- Fills the height between a front castor and the chassis plate of a small indoor robot.
- Datum: the floor. The castor's fixed race has a flat top, 36 mm across, at 61 mm. The plate's underside is at 78 mm.
- One M10 screw passes up through castor, spacer and a 10.5 mm hole in the plate into a nut above.
- Load on each castor: 133 N down, at a contact 17 mm off the screw's axis, and 100 N sideways at floor level when it meets a sill.
- The joint must not open or work loose.
- Indoor floor splashes.
- Yearly need: 4,000.

The two faces fix the height at 17 mm and the screw fixes the bore at 10.5 mm. What remains is the outside diameter and the material.

I choose 32 mm bar, just inside the castor's 36 mm race. The sideways and offset loads together put at most 100 × 0.078 + 133 × 0.017 = 10.1 N m on the upper face. A ring of this size stays shut under that with about 2.3 kN of clamping, which an M10 screw gives easily. Even 20 kN of preload presses the smaller, chamfered face with only about 31 MPa, so 6061-T6 aluminium is strong enough, and it resists splashes uncoated.

The spacer is faced, drilled and parted off in one chucking. The upper end has 0.5 mm chamfers inside and out.

The part in FreeCAD (millimetres):

```python
"""Castor spacer. Its lower face, which lies on the castor 61 mm above the floor, is at z = 0."""

import FreeCAD as App
import Part
from FreeCAD import Vector

CASTOR_H = 61
SPACER_D = 32  # between a front castor and the chassis
CHASSIS_Z = 78
LEAD_IN = 0.5  # chamfers of the upper end
CLEARANCE = {3: 3.4, 4: 4.5, 5: 5.5, 6: 6.6, 8: 9, 10: 10.5}
SPACER_H = CHASSIS_Z - CASTOR_H


def ring(outside, bore, height):
    hole = Part.makeCylinder(bore / 2, height + 2, Vector(0, 0, -1))
    return Part.makeCylinder(outside / 2, height).cut(hole)


spacer = ring(SPACER_D, CLEARANCE[10], SPACER_H)
upper_edges = [e for e in spacer.Edges if e.CenterOfMass.z > SPACER_H - 0.01]
spacer = spacer.makeChamfer(LEAD_IN, upper_edges)

result = spacer
Part.show(result)
```
